This crank drives the left leg and left arm of a walking toy at 70 rpm. Measure x outward from the toy's mid-plane, along the shaft.

- Shaft: 3 mm hexagon steel ending at x 16, one corner ground to 1.25 mm from the axis.
- Gearbox: 6.35 mm bearing bore from x 9 to its outer face at 13; a gear ends at x 8.2.
- Arm link: a ring, bore 13.05 mm, from x 13.4 to 15.8. It works a 14 mm lever that swings 12.4° each way.
- Leg lever: a slot 4.25 mm wide, from x 20.8 to 23.6. The hip is 25 mm below the shaft; the leg swings 6.9° each way.

With the ground corner pointing backward, the leg's drive point is straight above the shaft, and the ring's centre is 21° above backward. The drive point carries up to 27 N. Grease is available. We build 200,000 a year.

Both motions need the same throw: 25 × sin 6.9° and 14 × sin 12.4° each give 3.0 mm. One acetal moulding can therefore carry both, and it runs well in a greased bore.

The hub is 6.2 mm thick and turns in the gearbox. Its hexagon bore is 2.97 mm across flats, a light press on the shaft, and copies the ground corner, so the crank can't go on in a wrong position. Torque passes through the flats.

Next comes a 12.8 mm eccentric for the arm link. A 14.8 mm cheek beyond it keeps the link on. The eccentric is hollowed to a 1.3 mm wall, to avoid a thick lump that would sink.

The leg's pin is 4 mm thick and stands on a 5.2 mm post. At the post's root, 27 N acts 4.85 mm away: 131 N mm / 13.7 mm³ = 10 MPa, low for acetal. A small blind hole cores the pin. The pin ends 0.7 mm beyond the lever, with a chamfer to lead it into the slot.

The part in FreeCAD (millimetres):

```python
"""Left crank. Z is the brief's x, from the toy's mid-plane outward along the shaft's axis; X points backward and Y up.

In the names of sizes, X and Z are the toy's own: outward and up.
"""

import math
import FreeCAD as App
import Part
from FreeCAD import Vector

PLAY = 0.25
PRESS = 0.03  # on 3 mm, a strain of 1%; whatever is pressed on or in without a knurl is also shut in, and any torque goes by flats
HIP_Z = 112
SHOULDER_Z = 176
CRANK_Z, THROW = HIP_Z + 25, 3
SHOULDER_ARM = 14
SHAFT_D = 3
HIP_LEVER_X = 20.8
LEVER_T = 2.8
CRANK_PIN_D = 4
LINK_T = 2.4
GEARBOX_X = 13
CRANK_HUB_D = 6.2
CRANK_HUB_X = 8.4
ECCENTRIC_D = 12.8
MASTER_FLAT = 1.25  # one corner of the hexagon is ground off
ARM_LINK_X = GEARBOX_X + 0.4
CRANKSHAFT_L = 32


def tan(degrees):
    return math.tan(math.radians(degrees))


def polar(radius, degrees):
    return radius * math.cos(math.radians(degrees)), radius * math.sin(math.radians(degrees))


def post(at, d, z0, z1, draft=0.65):
    """A round post or hole, d across at z0, that widens by the draft on its way to z1."""
    base, way, length = Vector(*at, z0), Vector(0, 0, z1 - z0), abs(z1 - z0)
    if draft:
        return Part.makeCone(d / 2, d / 2 + length * tan(draft), length, base, way)
    return Part.makeCylinder(d / 2, length, base, way)


def lead_in(at, d, z, way, size=0.5):
    """The chamfer at the mouth of a bore that runs that way from z."""
    return post(at, d - 0.2, z + way * (size + 0.1), z - way * 0.01, 45)


LEVER_DROP = math.degrees(math.asin(SHOULDER_ARM / (SHOULDER_Z - CRANK_Z)))  # at mid swing the lever stands square to its link
ECCENTRIC = polar(THROW, LEVER_DROP)


def hexagon_bar(flats, z0, z1):
    """With one corner off, toward +X, so that a hub goes on in one position only."""
    corner, master = flats / math.sqrt(3), MASTER_FLAT + (flats - SHAFT_D) / 2
    half = (corner - master) * tan(60)
    outline = [(master, half), *(polar(corner, 60 * k) for k in range(1, 6)), (master, -half)]
    points = [Vector(x, y, z0) for x, y in outline]
    return Part.Face(Part.makePolygon(points + points[:1])).extrude(Vector(0, 0, z1 - z0))


def crescent(outer, inner, r, z0, z1):
    """The room between the eccentric's rim and the hub, with its two tips rounded to r."""
    # drawn with the eccentric's centre on +X, then turned to its place
    x = ((inner + r) ** 2 + THROW**2 - (outer - r) ** 2) / (2 * THROW)
    tip = Vector(x, math.sqrt((inner + r) ** 2 - x**2), 0)
    to_hub = (tip * -1).normalize()
    to_rim = (tip - Vector(THROW, 0, 0)).normalize()
    a = tip + to_hub * r
    b = tip + (to_hub + to_rim).normalize() * r
    c = tip + to_rim * r
    a2, b2, c2 = [Vector(p.x, -p.y, 0) for p in (a, b, c)]
    wire = Part.Wire([
        Part.Arc(a, b, c).toShape(),
        Part.Arc(c, Vector(THROW + outer, 0, 0), c2).toShape(),
        Part.Arc(c2, b2, a2).toShape(),
        Part.Arc(a2, Vector(inner, 0, 0), a).toShape(),
    ])
    body = Part.Face(wire).extrude(Vector(0, 0, z1 - z0))
    body.rotate(Vector(0, 0, 0), Vector(0, 0, 1), LEVER_DROP)
    body.translate(Vector(0, 0, z0))
    return body


CRANK_CHEEK = ARM_LINK_X + LINK_T + PLAY


def crank():
    cheek, pin, r, tip = CRANK_CHEEK, (0, THROW), CRANK_PIN_D / 2, HIP_LEVER_X + LEVER_T + 0.7
    part = post((0, 0), CRANK_HUB_D, GEARBOX_X + 0.3, CRANK_HUB_X, -0.5).multiFuse([
        post(ECCENTRIC, ECCENTRIC_D, GEARBOX_X + 0.3, cheek, 0),
        post(ECCENTRIC, ECCENTRIC_D + 2, cheek, cheek + 1.3, 0),  # keeps the arm link on
        post(pin, CRANK_PIN_D + 1.2, cheek + 1.3, HIP_LEVER_X - 0.3, -1),
        post(pin, CRANK_PIN_D, HIP_LEVER_X - 0.3, tip - 0.6, 0),
        Part.makeCone(r, r - 0.5, 0.6, Vector(*pin, tip - 0.6)),
    ]).removeSplitter()
    part = part.cut(post(pin, 1.3, cheek + 1.6, tip + 1))
    part = part.cut(hexagon_bar(SHAFT_D - PRESS, CRANK_HUB_X - 1, CRANKSHAFT_L / 2))
    part = part.cut(crescent(ECCENTRIC_D / 2 - 1.3, CRANK_HUB_D / 2 + 0.05, 0.7, GEARBOX_X, cheek))
    part = part.cut(lead_in((0, 0), 2.6, CRANK_HUB_X, 1, 0.44))
    return part.removeSplitter()


result = crank()
Part.show(result)
```
